Two tall uprights hold the pivots of a ride's gondola. Welded frames are never quite true, so something must take up the height and tilt under each upright.

- It lies between two steel plates of 600 × 500 mm with 30 mm corners. The datum is their centre.
- Twelve M24 bolts pass at x = ±50, ±150 and ±250, y = ±205.
- Cables pass through a 110 mm opening at x = 118, y = 0.
- Once the upright stands true, two 16 mm dowel holes are reamed through both plates at (−230, −100) and (−130, 100).
- The nominal gap is 4 mm, and the fitter must be able to change it.
- The load is about 30 kN plus the bolts' clamping, outdoors.
- 24 a year.

Loose slips under the bolts would leave the plates hollow between them, and the foot would bend as the gondola swings round. So the shim covers the full 600 × 500 mm face and repeats its 30 mm corners and its cable opening.

It is a pack of four flat leaves, of 2, 1, 0.5 and 0.5 mm, laser-cut and zinc-plated. All have the same outline and holes, so the program draws the pack as one plate of 4 mm. A single 4 mm plate couldn't go below 4 mm. With a spare leaf of 2 mm, which comes with each pack, the fitter can set any height from 0.5 to 6 mm in steps of 0.5 mm. The leaves are cold-rolled DC01, because S235 is hardly sold as thin as 0.5 mm. They see only pressure, so a stronger steel gains nothing.

Flat leaves take up no tilt: a lean of 2 mm per metre would leave a gap of 1 mm at one edge of the 500 mm width. Where an upright leans, it is held true while the gaps at the four corners are measured. A 6 mm plate of S235, with the same outline and holes, is then milled to those gaps, zinc-plated, and takes the pack's place.

All fourteen small holes are 26 mm. That clears the M24 bolts, and it leaves 5 mm all round the 16 mm dowels. The reamer therefore touches only the two thick plates, and the shim can't push it aside. One hole size also keeps the cutting simple.

CAD program (CadQuery, mm):

```python
"""Upright shim."""

import cadquery as cq

CLEARANCE = {5: 5.5, 6: 6.6, 8: 9, 10: 11, 12: 13.5, 16: 17.5, 20: 22, 24: 26}  # ISO 273, medium
SHIM_LEAVES = (2, 1, 0.5, 0.5)  # they add up to the nominal gap of 4; a spare leaf of 2 comes with each pack
PAD_X, PAD, PAD_CORNER, PAD_BOLTS, PAD_DOWELS, PAD_PORT = 2702, (600, 500, 30), 30, [(x, y) for x in range(-250, 251, 100) for y in (-205, 205)], [(-230, -100), (-130, 100)], 110
COLUMN_X = 2820
PORT = [(COLUMN_X - PAD_X, 0)]


def make_shim_leaf(t):
    """One leaf of the pack, t thick. For an upright that leans, a leaf of 6 is milled to the measured gaps"""
    return (
        cq.Workplane("XY")
        .rect(*PAD[:2])
        .extrude(t)
        .edges("|Z")
        .fillet(PAD_CORNER)
        .faces(">Z")
        .workplane(origin=(0, 0, 0))
        .pushPoints(PORT)
        .hole(PAD_PORT)
        .faces(">Z")
        .workplane(origin=(0, 0, 0))
        .pushPoints(PAD_BOLTS + PAD_DOWELS)
        .hole(CLEARANCE[24])
    )


def make_upright_shim():
    """A pack of shims brings both pivots onto one line; it is drawn as one, as thick as its leaves together"""
    return make_shim_leaf(sum(SHIM_LEAVES))


result = make_upright_shim()
```
